- Holds a gas nozzle and a wire nozzle at a laser welding head, one ahead of the weld and one behind.
- Datum: the focus; z up the beam, y along the seam.
- Head: a flat side face, 25 from the beam, with M5 threads at y = 0, z = 225 and 255.
- Nozzle clamps: two blocks, 24 square, each turning on one M6 screw until its nozzle points at the focus, 35° off the beam. Screws at y = ±66, z = 94.2, on the same side plane.
- Air blows out of that face between z = 114 and 140, y ±18. Leave at least nine tenths of this window open.
- Stay more than 30 above the focus, clear of the work's clamps.
- Load: 20 N sideways at a nozzle's tip, as low as 14 above the focus.
- Required: 12 a year.

All four screws lie in one plane, so a flat plate is enough, and one laser cut sets both nozzles' positions together. The material is 8 mm aluminium.

The shape is an upside-down Y. A 32 mm wide neck carries the two head screws, and two legs spread to the clamps, with at least 8 mm of metal round each M6 hole. The lowest edge is 80 mm above the focus.

The notch between the legs starts at z = 152 and widens downward. It covers only the upper corners of the air window, about 6% of its area. Corners are rounded by 6 mm.

The weakest section is at the lower head screw. There 20 N act on a lever of 211 mm, and 4,220 N mm / 283 mm³ = 15 MPa.

Plain holes let each clamp turn on its screw, so the nozzle's angle can be trimmed.

The model, in FreeCAD:

```python
"""Nozzle yoke. y and z count from the focus; x = 0 is the head's side face, 25 from the beam."""

import math
import FreeCAD as App
import Part
from FreeCAD import Vector

RIGHT = Vector(1, 0, 0)
CLEARANCE = {3: 3.4, 4: 4.5, 5: 5.5, 6: 6.6, 8: 9, 10: 11}
NOZZLE_LEAN = 35
NOZZLE_CLAMP_AT = 115
YOKE_T = 8
YOKE_SCREWS_Z = (225, 255)


def drill(piece, table):
    """Cuts a hole table into the piece that is being built."""
    tools = []
    for size, points, way, depth in table.values():
        r, end = CLEARANCE[size] / 2, depth + 0.1
        tools += [Part.makeCylinder(r, end, p, -way) for p in points]
    return piece.cut(tools)


def both(v, about=0):
    return (about - v, about + v)


CLAMP_Y, CLAMP_Z = (NOZZLE_CLAMP_AT * f(math.radians(NOZZLE_LEAN)) for f in (math.sin, math.cos))
YOKE_HOLES = {
    "head": (5, [Vector(YOKE_T, 0, b) for b in YOKE_SCREWS_Z], RIGHT, YOKE_T),
    "swivels": (6, [Vector(YOKE_T, a, CLAMP_Z) for a in both(CLAMP_Y)], RIGHT, YOKE_T),
}

y, z, top = CLAMP_Y, CLAMP_Z, YOKE_SCREWS_Z[1] + 15
half = [(y - 12, z - 14), (y + 14, z - 14), (y + 14, z + 14), (16, z + 90), (16, top)]
points = [(0, z + 62), *half, *[(-a, b) for a, b in reversed(half)]]
outline = Part.makePolygon([Vector(0, a, b) for a, b in points + points[:1]])
yoke = Part.Face(outline).extrude(RIGHT * YOKE_T)
corners = [e for e in yoke.Edges if e.BoundBox.XLength > YOKE_T / 2]
yoke = yoke.makeFillet(6, corners)
yoke = drill(yoke, YOKE_HOLES)

result = yoke
Part.show(result)
```
